This part closes one end of the rear gutter of a carport roof, so that rain leaves only through the outlets in the gutter's floor. The gutter is a channel of 1.5 mm galvanised sheet, 131 mm wide outside, with outside radii of 11.5 mm at its two lower corners; measured square to its floor from the underside, its front wall is 125 mm high and its rear wall 90 mm, and the floor falls at 7° toward the rear. If the outlets clog, water stands up to the rear wall's rim; the place is outdoors, and 600 ends are needed a year.

What matters here is a tight seam and enough height. Water first spills over the rear wall, 90 mm up. Its surface is level while the floor falls at 7°, so at the front wall it stands 131 × tan 7° = 16 mm lower against the sheet, at 74 mm. A plain plate 90 mm high therefore holds all that the gutter can, and needn't follow the front wall up to 125 mm.

The plate is laser cut from 1.5 mm galvanised sheet, the gutter's own thickness, so both edges melt alike in the weld. It is 131 mm wide with 11.5 mm radii at its lower corners. That is the gutter's outside shape, so it covers the channel's end and the seam follows one continuous edge. Standing water presses on it with only about 4 N, so it needs no fold. Primer and powder go on after welding, where the zinc has burnt away.

The part in OpenSCAD (millimetres):

```openscad
// Rear gutter end.

$fn = 96;

ROWS = 3;
ROW_PITCH = 1685;
ROOF_L = ROWS * ROW_PITCH;
FASCIA_T = 2;
GUTTER_R = 10;
CASSETTE_L = 1550;
ROW_V = [for (row = [0 : ROWS - 1]) FASCIA_T + row * ROW_PITCH];
GUTTER_T = 1.5;
EAVES_V = ROW_V[ROWS - 1] + CASSETTE_L;
EAVES_W = ROOF_L - FASCIA_T - EAVES_V;
EAVES_REAR_H = 90;

width = EAVES_W;
height = EAVES_REAR_H;

module outline(width, height, radius) {
    hull() {
        for (x = [-1, 1])
            translate([x * (width / 2 - radius), radius])
                circle(r = radius);
        translate([-width / 2, radius])
            square([width, height - radius]);
    }
}

module plate() {
    rotate([90, 0, 90])
        linear_extrude(GUTTER_T, center = true)
            outline(width, height, GUTTER_R + GUTTER_T);
}

plate();
```
